This part carries a motor contactor on an upright panel and houses its magnet. Measure from the panel face and the contactor's middle.

- Panel: four M8 bolts at 120 x 180 mm; the fitter hangs it on the lower two first.
- Pole housing: meets it at 72.5 mm, with four 4.8 mm thread-forming screws at ±67.3, ±54 reaching 19.5 mm in.
- Yoke: 112 wide (130 in front), 44 high, back at 7.5 mm, on two rubber buffers (12 diameter, 6 thick) at ±47, squeezed 1 mm.
- Two 8 x 80 mm guide pins, starting at 16 mm, at (50, 33) and (-50, -33). Each carries a 13 mm spring seated at 30 mm, pushing up to 194 N.
- Coil unit: slides in from above, 87.2 wide, from 4.6 to 81.4 mm (83.3 over the middle 60), and rests 40.5 below the middle.

The magnet's heat must escape into 50 °C air. 5,000 a year.

The part must insulate, hold pins and screws in line and stay stiff when warm, so it is injection moulded in flame-retardant, glass-filled PBT.

The side walls taper from 4.2 mm at the floor to 3 mm at the front, and the floor is 4 mm. The mounting plate is 11 mm deep but hollow behind, which leaves a 4 mm skin. Its upper holes are round; the lower ones are slots open downwards, so the contactor drops onto two bolts already in the panel.

Each guide pin stands in a 16.4 mm post that also seats its spring. The pin's bore is reamed to 7.95 mm after moulding and grips it over 14 mm. Ribs nest the yoke with 0.2 mm of play, and four lower ribs stop the coil unit. Ramps on the upper ribs lead the coil past the yoke.

Shallow pockets in the floor locate the buffers. Slots 2.4 mm wide in the sides, top and bottom let the heat out; slides in the mould form them.

CAD program (CadQuery, mm):

```python
"""Base."""

import math

import cadquery as cq

DRAFT, PLAY = 0.5, 0.2
FRONT = (0, -1, 0)
REAR = (0, 1, 0)
DOWN = (0, 0, -1)
LEFT = (-1, 0, 0)
RIGHT = (1, 0, 0)
WIDTH, HEIGHT, PLATE_Y, FLOOR_Y, SEAM_Y = 145, 200, -11, -4, -72.5
BODY_Z, ROOM_X, ROOM_Z = 70.5, 68.9, 66.9
FIX_X, FIX_Z, FIX_D = 60, 90, 9  # M8 panel bolts
POCKET_X, POCKET_OUT, POCKET_Y, POCKET_LIP_X = 44.3, 47, -83.3, 30.5
VENT_Y, VENT_PITCH, VENT_W, VENT_X, VENT_Z = (-58, -37), 4.35, 2.4, 59, 32.2
KNOCKOUT_Y, KNOCKOUT, KNOCKOUT_DEPTH = -26.8, (46.5, 17.2), 3.4
LUG_X = 67.3
LUG_Z = 54
BASE_ROOM = (ROOM_X, (SEAM_Y, FLOOR_Y), ROOM_Z, REAR)
POCKET_MOUTH = [(POCKET_X, (FLOOR_Y, POCKET_Y + 1.3), (ROOM_Z - 1, HEIGHT / 2), DOWN),
                (POCKET_LIP_X, (POCKET_Y - 1, POCKET_Y + 3), (ROOM_Z - 1, HEIGHT / 2), DOWN)]
STACK = 44
LEG_X = (38, 56)
YOKE_Y, LEG_MIDDLE = (-25.5, -7.5), sum(LEG_X) / 2
BUFFER_D = 12
BUFFER_Y = -2.5
ROD_X, ROD_Z, ROD_Y, ROD_D, SPRING_Y = 50, 33, -16, 8, (-78, -30)
RODS = ((ROD_X, ROD_Z), (-ROD_X, -ROD_Z))
ROD_SEAT = ROD_D - 0.05
BOBBIN_Z = 40.5


def feature(shape, both):
    """A shape with its mirror images in the axes named by both."""
    for axis in both:
        shape = shape.mirror("YZ" if axis == "x" else "XY", union=True)
    return shape


def block(x, y, z, way, both=""):
    """A box over three spans (n stands for -n to n), drafted so that it narrows along way."""
    spans = [sorted(s) if isinstance(s, tuple) else (-s, s) for s in (x, y, z)]
    size = cq.Vector(*[b - a for a, b in spans])
    middle = cq.Vector(*[(a + b) / 2 for a, b in spans])
    plane = cq.Plane(middle, normal=way)
    w, h, depth = (abs(size.dot(d)) for d in (plane.xDir, plane.yDir, plane.zDir))
    box = cq.Workplane(plane).workplane(offset=-depth / 2).rect(w, h).extrude(depth, taper=DRAFT)
    return feature(box, both)


def peg(at, d, length, way, both="", draft=DRAFT):
    """A boss or hole that starts at a point."""
    pin = cq.Workplane(cq.Plane(at, normal=way)).circle(d / 2).extrude(length, taper=draft)
    return feature(pin, both)


def hole(at, d, length, way, both=""):
    return peg(at, d, length, way, both, draft=0)


def about(middle, half):
    return (middle - half, middle + half)


base = (
    block(WIDTH / 2, (0, PLATE_Y), HEIGHT / 2, FRONT)
    .union(block(WIDTH / 2, (0, SEAM_Y), BODY_Z, FRONT))
    .union(block(POCKET_OUT, (0, POCKET_Y), (ROOM_Z, HEIGHT / 2), FRONT))
    .cut(block(*BASE_ROOM))
    .union(block((POCKET_X - 0.4, POCKET_OUT), (FLOOR_Y, -64), (43.5, ROOM_Z + 1), FRONT, "x"))  # pocket cheeks
)
for mouth in POCKET_MOUTH:
    base = base.cut(block(*mouth))

for x, z in RODS:  # spring seats
    base = (
        base.union(peg((x, FLOOR_Y, z), 16.4, FLOOR_Y - SPRING_Y[1], FRONT))
        .cut(peg((x, SPRING_Y[1], z), ROD_D - 1, ROD_Y - SPRING_Y[1] + 3, REAR))
        .cut(peg((x, 0, z), 9, -ROD_Y - 6, FRONT))
        .cut(hole((x, ROD_Y, z), ROD_SEAT, 30, FRONT))
    )

for x in (12, 24):  # nest of the yoke and stop of the coil unit
    base = (
        base.union(block(about(x, 1.5), (FLOOR_Y, -22), (STACK / 2 + PLAY, BOBBIN_Z + 1.5), FRONT, "xz"))
        .union(block(about(x, 1.5), (FLOOR_Y, -30), (-BOBBIN_Z, -ROOM_Z - 1), FRONT, "x"))
        .union(block(about(x, 1.5), (FLOOR_Y, YOKE_Y[0] + 1), (STACK / 2 + PLAY, 48), FRONT, "x"))
    )

# ramps lead the coil past the yoke
ramps = (
    cq.Workplane("YZ")
    .polyline([(FLOOR_Y - 1, 48), (YOKE_Y[0], 48), (YOKE_Y[0], 23)])
    .close()
    .extrude(30, both=True)
)
base = (
    base.cut(ramps)
    .union(block((LEG_X[1] + PLAY, ROOM_X + 1), (FLOOR_Y, -22), about(15, 1.5), FRONT, "xz"))
    .cut(hole((LEG_MIDDLE, FLOOR_Y, 0), BUFFER_D, BUFFER_Y - FLOOR_Y, REAR, "x"))
    .union(block((LUG_X - 5.5, ROOM_X + 1), (FLOOR_Y, SEAM_Y), about(LUG_Z, 5.5), FRONT, "xz"))  # screw bosses
    .cut(peg((LUG_X, SEAM_Y, LUG_Z), 4, 23, REAR, "xz"))
    .cut(peg((LUG_X, 0, LUG_Z), 5.4, 46, FRONT, "xz"))
)

cored, rim = (0, PLATE_Y + 4), HEIGHT / 2 - 2.5  # the plate is hollow behind
base = (
    base.cut(block((POCKET_OUT, WIDTH / 2 - 2.5), cored, (BODY_Z, rim), FRONT, "xz"))
    .cut(block((1.5, POCKET_X), cored, (-BODY_Z, -rim), FRONT, "x"))
    .union(peg((FIX_X, cored[1], FIX_Z), FIX_D + 6.4, -cored[1], REAR, "xz"))
    .union(block(about(FIX_X, FIX_D / 2 + 3), cored, (-FIX_Z, -rim - 1), REAR, "x"))
    .cut(peg((FIX_X, PLATE_Y, FIX_Z), FIX_D + PLAY, -PLATE_Y, REAR, "xz"))
    .cut(block(about(FIX_X, (FIX_D + PLAY) / 2), (PLATE_Y, 0), (-FIX_Z, -HEIGHT), REAR, "x"))
)

for k in range(-3, 4):  # side vents
    base = base.cut(
        block((ROOM_X - 1, WIDTH / 2), VENT_Y, about(VENT_Z + k * VENT_PITCH, VENT_W / 2), LEFT, "xz")
    )
for k in (-1.5, -0.5, 0.5, 1.5):  # top vents
    base = base.cut(
        block(about(VENT_X + k * VENT_PITCH, VENT_W / 2), VENT_Y, (ROOM_Z - 1, BODY_Z), DOWN, "xz")
    )

# knock-out with its screwdriver notch
groove_x = (WIDTH / 2 - KNOCKOUT_DEPTH, WIDTH / 2)
flare = KNOCKOUT_DEPTH * math.tan(math.radians(DRAFT))  # the island is wider at the bottom of the groove
island = [(side - 3.6) / 2 + flare for side in KNOCKOUT]
groove = block(groove_x, about(KNOCKOUT_Y, KNOCKOUT[0] / 2), KNOCKOUT[1] / 2, LEFT, "x").cut(
    block(groove_x, about(KNOCKOUT_Y, island[0]), island[1], RIGHT, "x")
)
notch = (
    cq.Workplane("YZ", origin=(WIDTH / 2, KNOCKOUT_Y, 0))
    .transformed(rotate=(0, 0, 45))
    .rect(8, 1)
    .extrude(-2)
)
base = base.cut(groove).cut(feature(notch, "x"))

result = base
```
